Please design the support for a cable conduit where it crosses a robot's elbow lever. The conduit sits in a bought clamp with a foot 94 × 48 mm and two M6 screws 76 mm apart along its length.

Datum is the middle of the foot's underside; x runs along the lever's arm, z up from the foot. The lever's flat side face is 29 mm to one side of the datum, at y = −29 mm. It has two M6 threads at x = 6 and 36 mm, 39 mm below the foot. The lever's upper edge lies about 25 mm below the foot at x = 47 mm, and curves up to 14 mm below it at x = −47 mm. A bearing eye of 54 mm radius stands proud of the face, centred at x = 102 mm and 65 mm down.

The conduit sways and can pull with 150 N in any direction, 36 mm above the foot. Outdoor dust and damp. 200 a year.

The foot is square to the face that has to carry it, so one bend does the job: mild steel sheet, laser-cut, folded once and painted.

The sheet is 6 mm thick, which gives the clamp's M6 screws a thread as long as their diameter without nuts underneath. Pulled sideways, 150 N acts 75 mm above the lever's screws. That is 11 N m on a flange 54 mm wide, less its two screw holes: 11,250 / 245 = 46 MPa.

The top is 94 mm long, like the clamp's foot. The flange is shorter and set to one side, from x = −7 to 47 mm, so that it surrounds its two screws and still stops short of the bearing eye. It hangs 51 mm down, which leaves 12 mm below the screws' centres. The inner bend radius equals the thickness. The free corners are rounded by 4 mm, since hands and cables pass here.

CAD program (build123d, mm):

```python
"""Clamp bracket."""

import math
from typing import NamedTuple
from build123d import *

UP = (0, 0, 1)
PITCH = {4: 0.7, 6: 1, 8: 1.25, 10: 1.5, 12: 1.75, 14: 1.5, 16: 2, 20: 2.5}  # M14 is the fine thread
CLEAR = {4: 4.5, 6: 6.6, 8: 9, 10: 11, 12: 13.5, 16: 17.5, 20: 22}
TAP_DRILL = {4: 3.3, 6: 5, 8: 6.8, 10: 8.5, 12: 10.2, 14: 12.5, 16: 14, 20: 17.5}


def outline(corners):
    """A face through corners (x, y) or (x, y, radius)."""
    if sum(a[0] * b[1] - a[1] * b[0] for a, b in zip(corners, [*corners[1:], corners[0]])) < 0:
        corners = corners[::-1]
    points, ends, arcs = [Vector(c[0], c[1]) for c in corners], [], []
    for k, corner in enumerate(corners):
        p, radius = points[k], corner[2] if len(corner) > 2 else 0
        a, b = (points[k - 1] - p).normalized(), (points[(k + 1) % len(points)] - p).normalized()
        half = math.acos(a.dot(b)) / 2
        reach = radius / math.tan(half)
        ends.append((p + a * reach, p + b * reach))
        crown = p + (a + b).normalized() * (radius / math.sin(half) - radius)
        arcs.append([Edge.make_three_point_arc(ends[k][0], crown, ends[k][1])] if radius else [])
    return Face(Wire([e for k in range(len(points)) for e in (Edge.make_line(ends[k - 1][1], ends[k][0]), *arcs[k])]))


def slab(face, low, high, edge=0, plane=Plane.XY):
    """The face drawn out from low to high, its two rims rounded."""
    with BuildPart() as part:
        extrude(Pos(0, 0, low) * face, high - low, dir=UP)
        if edge:
            rims = part.faces().filter_by(Plane.XY)
            fillet([e for f in rims for e in f.edges()], edge)
    return plane.location * part.part.solid()


def turned(profile, centre=(0, 0), plane=Plane.XY):
    """A closed profile of (radius, z) or (radius, z, fillet), revolved about z."""
    return plane.location * Pos(*centre) * Solid.revolve(Plane.XZ.location * outline(profile), 360, Axis.Z)


class Holes(NamedTuple):
    """Holes from the mouths `at` along `way`. kind: plain, ream, tap (blind; depth is the thread's) or tap through."""
    at: list
    way: tuple
    d: float
    depth: float
    kind: str = "plain"
    counterbore: tuple = ()
    countersink: float = 0

    @property
    def drilled(self):
        return self.depth + 3 * PITCH[self.d] if self.kind == "tap" else self.depth

    def cutters(self):
        r, steps = self.d / 2, []
        if self.counterbore:
            steps = [(self.counterbore[0] / 2, 0), (self.counterbore[0] / 2, self.counterbore[1]), (r, self.counterbore[1])]
        elif self.countersink:
            steps = [(self.countersink / 2, 0), (r, self.countersink / 2 - r)]
        foot = [(TAP_DRILL[self.d] / 2, self.depth), (TAP_DRILL[self.d] / 2, self.drilled)] if self.kind == "tap" else []
        tool = turned([(0, 0), *(steps or [(r, 0)]), (r, self.depth), *foot, (0, self.drilled)])
        return [Plane(p, z_dir=self.way).location * tool for p in self.at]

    def seats(self, grip=0):
        """Where screws stand that go into these holes through a grip."""
        return [Plane(Vector(p) - Vector(self.way) * grip, z_dir=-Vector(self.way)).location for p in self.at]


def cuts(*features):
    return [tool for feature in features for tool in feature.cutters()]


CLAMP_PITCH = 76


def pair(plane, pitch, thread=6, depth=15):
    """Two tapped holes along the x of a face, for the conduit clamp."""
    return Holes([tuple(plane.from_local_coords((s * pitch / 2, 0))) for s in (-1, 1)], tuple(-plane.z_dir), thread, depth, "tap")


LEVER_PARTING = 236
LEVER_NEAR = 265
ANGLE_T, ANGLE_HALF, ANGLE_BACK, ANGLE_FLANGE_X, ANGLE_DROP = 6, 47, 24, (-7, 47), 51
ANGLE_FLANGE_Y, ANGLE_SCREWS_AT, ANGLE_PITCH = LEVER_PARTING - LEVER_NEAR, (21, -39), 30
ANGLE_HOLES = pair(Plane.XY, CLAMP_PITCH)._replace(depth=ANGLE_T, kind="tap through")

t, y = ANGLE_T, ANGLE_FLANGE_Y
with BuildPart() as part:
    add(slab(outline([(-ANGLE_HALF, y + t, 4), (ANGLE_HALF, y + t), (ANGLE_HALF, ANGLE_BACK, 4), (-ANGLE_HALF, ANGLE_BACK, 4)]), -t, 0))
    add(slab(outline([(0, 0), (y - t, 0, 2 * t), (y - t, -ANGLE_DROP), (y, -ANGLE_DROP), (y, -t, t), (0, -t)]), *ANGLE_FLANGE_X, plane=Plane.YZ))
    fillet(part.edges().filter_by(Axis.Y).group_by(Axis.Z)[0], 4)
    with BuildSketch(Plane.XZ), Locations(ANGLE_SCREWS_AT), GridLocations(ANGLE_PITCH, 0, 2, 1):
        Circle(CLEAR[6] / 2)
    extrude(amount=t - y, mode=Mode.SUBTRACT)
    add(cuts(ANGLE_HOLES), mode=Mode.SUBTRACT)

result = part.part
```
